- One rod for two places in a small robot arm: it drives the elbow, and it keeps the gripper level. 600 a year.
- Pivots 85 mm apart, both M3 screws.
- At the first end the screw is fixed in the neighbour, and the rod turns on it. At the second end the screw turns in the neighbour and must be held by the rod.
- Worst load: the elbow's servo stalls at 0.17 N m on a 36 mm crank that stands 24° from the rod's line, so 12 N of push or pull.
- As the drive rod it runs in a gap of 3.9 mm between two plates.
- As the levelling rod it lies beside a 9 mm wide link in the same plane, and their centre lines come within 11.3 mm.

Both places need the same length and the same ends, so one piece serves both. It is laser-cut from 3 mm acrylic, which leaves 0.9 mm of play in the drive rod's gap.

The width is 7.5 mm. Beside the 9 mm link this leaves 11.3 - 4.5 - 3.75 = 3 mm at the closest point, and there is still 2.15 mm of sheet on each side of the larger hole.

The first hole is 3.2 mm and turns on the screw. The second is 2.6 mm, where the screw forms its thread and stays put.

At 12 N the section through the larger hole carries 12 / (4.3 x 3) = 0.9 MPa. Pushed, the rod would buckle at π² x 3000 x 16.9 / 85² = 69 N, almost six times the load. Thickness is therefore no concern.

The model, in build123d:

```python
"""Rod. Drive rod and front levelling rod: free at one end, threaded at the other."""

import math
from build123d import *

SHEET = 3
FREE_D, TAP_D = 3.2, 2.6        # M3 turns in the one and forms its thread in the other, whose grip keeps a pivot set
LINK = 85
ROD_W = 7.5


def bearing(a, b):
    return math.degrees(math.atan2(b[1] - a[1], b[0] - a[0]))


def holes(points, d):
    with Locations(*points):
        Circle(d / 2, mode=Mode.SUBTRACT)


def slot(a, b, width, mode=Mode.SUBTRACT):
    with Locations(((a[0] + b[0]) / 2, (a[1] + b[1]) / 2)):
        SlotCenterToCenter(math.dist(a, b), width, rotation=bearing(a, b), mode=mode)


def bar(length, width, first_d, second_d):
    with BuildSketch() as outline:
        slot((0, 0), (length, 0), width, Mode.ADD)
        holes([(0, 0)], first_d)
        holes([(length, 0)], second_d)
    return outline.sketch


with BuildPart() as rod:
    extrude(bar(LINK, ROD_W, FREE_D, TAP_D), amount=SHEET)

result = rod.part
```
